An underwater robot's camera sits on top of a welded steel box, 126 × 86 mm outside with 4 mm walls, and needs a mounting face there. The camera's base is 140 × 100 mm and 14 mm thick, and takes four M6 × 20 screws from above in a 102 × 62 mm pattern centred on the box. The camera and its base weigh 1.5 kg. Once the box is closed, no tool reaches inside it. Twenty a year are needed.

With no access from below, nuts are out, so the plate itself holds the threads. The screws reach 20 − 14 = 6 mm below the camera's base, and I make the plate 6 mm thick to use all of that: six turns of M6, ample for 1.5 kg.

It is laser-cut from S235, which welds to the box, and tapped M6 at the four places. The plate measures 136 × 96 mm. That is 5 mm more than the box on every side, a ledge for the fillet weld beneath, while the camera's base still covers the edge by 2 mm. Corners are rounded to 8 mm. There is a 20 mm hole in the middle.

CAD program (FreeCAD, mm):

```python
"""Camera plate."""

import FreeCAD as App
import Part
from FreeCAD import Vector

PEDESTAL = (120, 80)  # outside of the narrower tube that carries the 126 x 86 box
CAMERA_PLATE_T = 6
CAMERA_SCREWS = (102, 62)
SIDES = (1, -1)  # both ways from the middle


def grid(width, height):
    return [(a * width / 2, b * height / 2) for a in SIDES for b in SIDES]


def holes(d, spots):
    return [Part.makeCylinder(d / 2, CAMERA_PLATE_T, Vector(x, y, 0)) for x, y in spots]


width, height = PEDESTAL[0] + 16, PEDESTAL[1] + 16
plate = Part.makeBox(width, height, CAMERA_PLATE_T, Vector(-width / 2, -height / 2, 0))
corners = [
    e
    for e in plate.Edges
    if abs(e.BoundBox.ZLength - CAMERA_PLATE_T) < 0.01
]
plate = plate.makeFillet(8, corners)
plate = plate.cut(holes(6, grid(*CAMERA_SCREWS)))
plate = plate.cut(Part.makeCylinder(10, CAMERA_PLATE_T))

result = plate
Part.show(result)
```
